- Rear half of a three-pole 600 V breaker case; it carries the live terminals and keeps the arcs apart.
- Datum: x from the middle, y back from the joint with the front half, z up from the cell's floor, in mm.
- Poles at x 0 and ±100. Blades, 20 x 80, leave rearward at z 120 and 240; M8 screws at z 56 and 290 pull the terminals against y 67.
- Arc chutes, 68 wide, enter from the top (z 404), back to y 65. Their steel plates, 60 wide, reach down to z 306 and must not drop out.
- M6 joint screws at x ±133, z 25 and x ±143, z 391.
- Rollers on M8 screws at x ±145, y 53, z 85: 650 N each.
- Below, at y 55: 8 mm shutter pin, x 72; M4 earthing screw, x -112.
- Hoist hooks at z 350, out to x ±157.
- Sensor leads pass at x -50, z 38; behind the case they are tied to lugs at x -15 and 65, z 30, with 5 mm eyes at y 93.
- Fault: 41 kN/m x 0.12 m = 4.9 kN sideways per pole.
- Indoors, 40 °C; 1,500 a year.

Three live poles 100 mm apart need insulation that also takes 4.9 kN sideways and stands near an arc. I use SMC, compression-moulded, since 1,500 a year with this many ribs and bosses pays for a mould.

The half is an open box, with 8 mm outer walls and 12 mm partitions between the poles. Its chambers narrow by 0.5 degrees a side toward the back, so it draws off the core. The blade slots leave at most 0.25 mm a side, so a blade pushed by a fault soon bears on the back wall.

The roller screws have 16 mm of thread. The side wall alone would hold less than half of that, so a boss stands behind each. These threads, the rollers' shallow seats, the shutter pin's hole, the M4 thread and the eyes of the tie lugs lie across the mould's pull and are machined afterwards.

Above z 350 the sides step out 11 mm, as ears for the hoist. A tube in one partition keeps the sensor leads from the arc.

CAD program (CadQuery, mm):

```python
"""Case back. Here y starts 195 mm further forward than in the brief: the joint with the front half is at y 195."""

import math
import cadquery as cq

M8 = 8
PITCH = {4: 0.7, M8: 1.25}
CLEAR_M8 = 9
POLES = (-100, 0, 100)
LOAD_H, LINE_H = 120, 240
BAR = 10
STAB_HIGH = 80
SHOE_SCREW = (-112, 250)
RAIL_TOP = 72
SHUTTER_PIN = (72, 250)
DRAFT = 0.5
SHUT_OFF = 3
CASE, CASE_EAR, CASE_LOW, EAR_LOW, CASE_TOP, CASE_WALL = 146, 157, 12, 350, 404, 8
CASE_PARTING = 195
CASE_BACK = 270
TAPPED = 18
CORNER_SCREWS = [(side * u, h) for side in (-1, 1) for u, h in ((133, 25), (143, 391))]
WIRE_DUCT = (-50, 38)
TIE_LUGS = [(-15, 30), (65, 30)]
TIE_EYE = CASE_BACK + 18
ROLLER = 26
ROLLER_V = (142, 248)
ROLLER_H = RAIL_TOP + ROLLER / 2
CHAMBERS = [(-138, -56), (-44, 44), (56, 138)]
TERMINAL_SCREW_H = (56, 290)
CHUTE = (150, 260)
CHUTE_HALF = 34
CHUTE_LOW = 304
CHUTE_CORNER, CHUTE_REBATE = 2, (78, 6)  # radius under a chute's lid; width and depth of its room in the case, at the parting
PIN = 8
KNURLED = 0.01

FLOOR = CASE_BACK - CASE_WALL
ROOM_CORNER = CASE_WALL / 2 + 1
SCREW_BOSS = 8  # radius


def across(v):
    """A workplane parallel to the parting; negative extrusions go toward the back."""
    return cq.Workplane("XZ", origin=(0, v, 0))


def outline(start, *runs):
    """A closed outline at the parting; each run is a straight line, then arcs that go on smoothly."""
    path = across(CASE_PARTING).moveTo(*start)
    for line_end, *arc_ends in runs:
        path = path.lineTo(*line_end)
        for arc_end in arc_ends:
            path = path.tangentArcPoint(arc_end, relative=False)
    return path.close()


def case_outline():
    """A hoist's yoke hooks under the ears."""
    r = 5
    return outline(
        (r - CASE, CASE_LOW),
        ((CASE - r, CASE_LOW), (CASE, CASE_LOW + r)),
        ((CASE, EAR_LOW - 2), (CASE + 2, EAR_LOW)),
        ((CASE_EAR - r, EAR_LOW), (CASE_EAR, EAR_LOW + r)),
        ((CASE_EAR, CASE_TOP - r), (CASE_EAR - r, CASE_TOP)),
        ((r - CASE_EAR, CASE_TOP), (-CASE_EAR, CASE_TOP - r)),
        ((-CASE_EAR, EAR_LOW + r), (r - CASE_EAR, EAR_LOW)),
        ((-CASE - 2, EAR_LOW), (-CASE, EAR_LOW - 2)),
        ((-CASE, CASE_LOW + r), (r - CASE, CASE_LOW)),
    )


def ledge(wall, tip):
    """The runs round a ledge that keeps an arc plate in."""
    r = ROOM_CORNER
    s = math.copysign(1, tip - wall)
    near, far = CHUTE_LOW - 2.3 + 1.5 * s, CHUTE_LOW - 2.3 - 1.5 * s
    return [
        ((wall, near + r * s), (wall + r * s, near)),
        ((tip - s, near), (tip, near - s)),
        ((tip, far + s), (tip - s, far)),
        ((wall + r * s, far), (wall, far - r * s)),
    ]


def middle_chamber():
    r = ROOM_CORNER
    u0, u1 = CHAMBERS[1]
    low, top = CASE_LOW + CASE_WALL, CASE_TOP - CASE_WALL
    return outline(
        (u0 + r, low),
        ((u1 - r, low), (u1, low + r)),
        *ledge(u1, POLES[1] + 27.5),
        ((u1, top - r), (u1 - r, top)),
        ((u0 + r, top), (u0, top - r)),
        *ledge(u0, POLES[1] - 27.5),
        ((u0, low + r), (u0 + r, low)),
    )


def outer_chamber():
    """As it lies at the parting, round the bosses of the corner screws."""
    r = ROOM_CORNER
    u0, u1 = CHAMBERS[2]
    low, top = CASE_LOW + CASE_WALL, CASE_TOP - CASE_WALL
    ear, step = CASE_EAR - CASE_WALL, EAR_LOW + CASE_WALL
    (a, b), (c, d) = CORNER_SCREWS[2:]
    apart = SCREW_BOSS + r
    du = ear - r - c
    dh = math.sqrt(apart**2 - du**2)
    touch = (c + du * SCREW_BOSS / apart, d - dh * SCREW_BOSS / apart)
    return outline(
        (u0 + r, low),
        ((a - apart, low), (a - SCREW_BOSS, b), (a, b + SCREW_BOSS), (u1, b + apart)),
        *ledge(u1, POLES[2] + 27.5),
        ((u1, step - 1), (u1 + 1, step)),
        ((ear - r, step), (ear, step + r)),
        ((ear, d - dh), touch, (c - SCREW_BOSS, d), (c - apart, top)),
        ((u0 + r, top), (u0, top - r)),
        *ledge(u0, POLES[2] - 27.5),
        ((u0, low + r), (u0 + r, low)),
    )


def chamber_room(profile):
    room = profile.extrude(CASE_PARTING - FLOOR, taper=DRAFT)
    return room.faces(">Y").edges().fillet(CASE_WALL / 2)


def blind_thread(workplane, diameter, depth):
    """Tapped to the depth, and drilled two pitches further."""
    pitch = PITCH[diameter]
    drilled = depth + math.copysign(2 * pitch, depth)
    thread = workplane.circle(diameter / 2).extrude(depth)
    core = workplane.circle(round(diameter - pitch, 1) / 2).extrude(drilled)
    return thread.union(core)


# Three pole chambers, open at the parting, with mouths for the arc chutes and a duct for the sensors' leads
part = case_outline().extrude(CASE_PARTING - CASE_BACK, taper=DRAFT)
outer_room = chamber_room(outer_chamber())
part = part.cut(chamber_room(middle_chamber())).cut(outer_room).cut(outer_room.mirror("YZ"))

part = part.union(across(FLOOR).pushPoints([WIRE_DUCT]).circle(25 / 2).extrude(FLOOR - CASE_PARTING, taper=DRAFT))
part = part.union(
    across(FLOOR).pushPoints([(-130, ROLLER_H), (130, ROLLER_H)]).rect(24 - 8, 16 - 8).offset2D(4).extrude(22, taper=DRAFT)
)  # for the rollers' screws
part = part.cut(
    across(CASE_PARTING).pushPoints([WIRE_DUCT]).circle(15 / 2).extrude(CASE_PARTING - CASE_BACK, taper=DRAFT)
)

chute_end = CHUTE[1] + 0.3
chute_tops = [(u, CASE_TOP) for u in POLES]
part = part.cut(
    across(CASE_PARTING).pushPoints(chute_tops).rect(2 * CHUTE_HALF + 2, 30).extrude(CASE_PARTING - chute_end, taper=DRAFT)
)
wide, deep = CHUTE_REBATE
part = part.cut(
    across(CASE_PARTING)
    .pushPoints(chute_tops)
    .rect(wide - 2 * (deep - 1), 2)
    .offset2D(deep - 1)
    .extrude(CASE_PARTING - chute_end - CHUTE_CORNER, taper=SHUT_OFF)
)

# Roller seats
for side in (-1, 1):
    part = part.cut(
        cq.Workplane("YZ", origin=(side * CASE_EAR, ROLLER_V[1], ROLLER_H))
        .circle((ROLLER + 8) / 2)
        .extrude(side * (CASE - 1 - CASE_EAR))
    )

part = part.union(
    across(FLOOR)
    .pushPoints([(u, 26) for u, _ in (SHUTTER_PIN, SHOE_SCREW)])
    .rect(16 - 6, 20 - 6)
    .offset2D(3)
    .extrude(FLOOR - (SHUTTER_PIN[1] - 10), taper=DRAFT)
)
part = part.union(across(CASE_BACK).pushPoints(TIE_LUGS).rect(14 - 2, 5 - 2).offset2D(1).extrude(-26, taper=1))
part = part.cut(
    across(FLOOR)
    .pushPoints([(u, h) for u in POLES for h in (LOAD_H, LINE_H)])
    .rect(2 * BAR + 0.5, STAB_HIGH + 0.5)
    .extrude(-CASE_WALL, taper=1)
)
part = part.cut(
    across(FLOOR).pushPoints([(u, h) for u in POLES for h in TERMINAL_SCREW_H]).circle(CLEAR_M8 / 2).extrude(-CASE_WALL)
)
part = part.cut(
    across(CASE_PARTING).pushPoints(CORNER_SCREWS).circle(8 / 2).extrude(CASE_PARTING - CASE_BACK, taper=DRAFT)
)

# Roller threads
for side in (-1, 1):
    seat = cq.Workplane("YZ", origin=(side * (CASE - 1), ROLLER_V[1], ROLLER_H))
    part = part.cut(blind_thread(seat, M8, -side * TAPPED))

part = part.cut(cq.Workplane("XY", origin=(*SHUTTER_PIN, CASE_LOW)).circle((PIN - KNURLED) / 2).extrude(32 - CASE_LOW))
part = part.cut(blind_thread(cq.Workplane("XY", origin=(*SHOE_SCREW, CASE_LOW)), 4, 15))
for u, h in TIE_LUGS:
    part = part.cut(cq.Workplane("XY", origin=(u, TIE_EYE, h - 3)).circle(5 / 2).extrude(6))

result = part
```
